Please draw the sheet for our servo motor's stator stack. Each motor takes 140, so we need 70,000 a year. The stack is shrunk into a cast-iron seat of 66 mm. Inside it turns a rotor 33 mm across, whose magnets put about 0.9 T into the gap; the field alternates at up to 267 Hz.

The winding has 12 coils, one to a tooth, each of 24 turns of wire 0.83 mm over the enamel. A needle 2 mm thick lays them through the slot mouths, and 0.25 mm film lines the slots. The shrink fit alone must hold the stack against 4 N m.

Seventy thousand sheets a year pay for a progressive die, which pierces slots and bore and blanks the outside. The material is 0.5 mm electrical steel, thin enough to limit eddy currents at 267 Hz.

The bore is 34 mm and leaves a 0.5 mm air gap. Each tooth gathers the flux of 8.9 mm of bore, so at 4.5 mm wide it runs at 0.9 × 8.9 / 4.5 = 1.8 T. That is close to saturation, and a narrower tooth would cost peak torque. Its flanks are parallel, so no part of it is wasted. Behind the slots at least 3.0 mm of yoke remains, for half a tooth's flux at about 1.3 T.

The slot mouth is 2.8 mm, which keeps the iron 0.4 mm from the needle on each side. Floor corners have a 0.3 mm radius. The outside is finished at 66.06 mm, so the heated frame grips it by 0.06.

CAD program (CadQuery, mm):

```python
"""Lamination."""

import math
import cadquery as cq

STATOR_D = 66
STATOR_SHRINK = 0.06  # interference in the frame's fine-bored seat
STATOR_BORE = 34
SHEET = 0.5
TEETH = 12
TOOTH_WIDE = 4.5
TOOTH_SPAN = (19, 29)  # parallel flanks, from the shoe to the yoke
SLOT_MOUTH = (18, 2.8)  # radius and width, for a winding needle of 2
SLOT_CORNER_R = 0.3


def polar(radius, angle):
    return radius * math.cos(math.radians(angle)), radius * math.sin(math.radians(angle))


HALF_PITCH = 180 / TEETH


def in_slot(radial, beside):
    """A point given from a tooth's middle line, seen from the middle line of the next slot."""
    c, s = polar(1, HALF_PITCH)
    return radial * c + beside * s, beside * c - radial * s


def both_flanks(points):
    """A slot's outline from its lower flank; the last point lies on the middle line."""
    return points + [(x, -y) for x, y in points[-2::-1]]


def slot_floor(radial):
    return radial / polar(1, HALF_PITCH)[0], 0


SLOT = both_flanks([
    (STATOR_BORE / 2 - 1.5, -SLOT_MOUTH[1] / 2), (SLOT_MOUTH[0], -SLOT_MOUTH[1] / 2),
    in_slot(TOOTH_SPAN[0], TOOTH_WIDE / 2), in_slot(TOOTH_SPAN[1], TOOTH_WIDE / 2), slot_floor(TOOTH_SPAN[1]),
])

slot = (
    cq.Workplane("XY")
    .polyline(SLOT).close()
    .extrude(SHEET)
    .edges("|Z")
    .filter(lambda e: e.Center().x > TOOTH_SPAN[1] - 1 and abs(e.Center().y) > 1)
    .fillet(SLOT_CORNER_R)
)
slots = (
    cq.Workplane("XY")
    .polarArray(0, HALF_PITCH, 360, TEETH)
    .eachpoint(lambda loc: slot.val().moved(loc))
)
lamination = (
    cq.Workplane("XY")
    .circle(STATOR_D / 2 + STATOR_SHRINK / 2)
    .circle(STATOR_BORE / 2)
    .extrude(SHEET)
    .cut(slots)
)

result = lamination
```
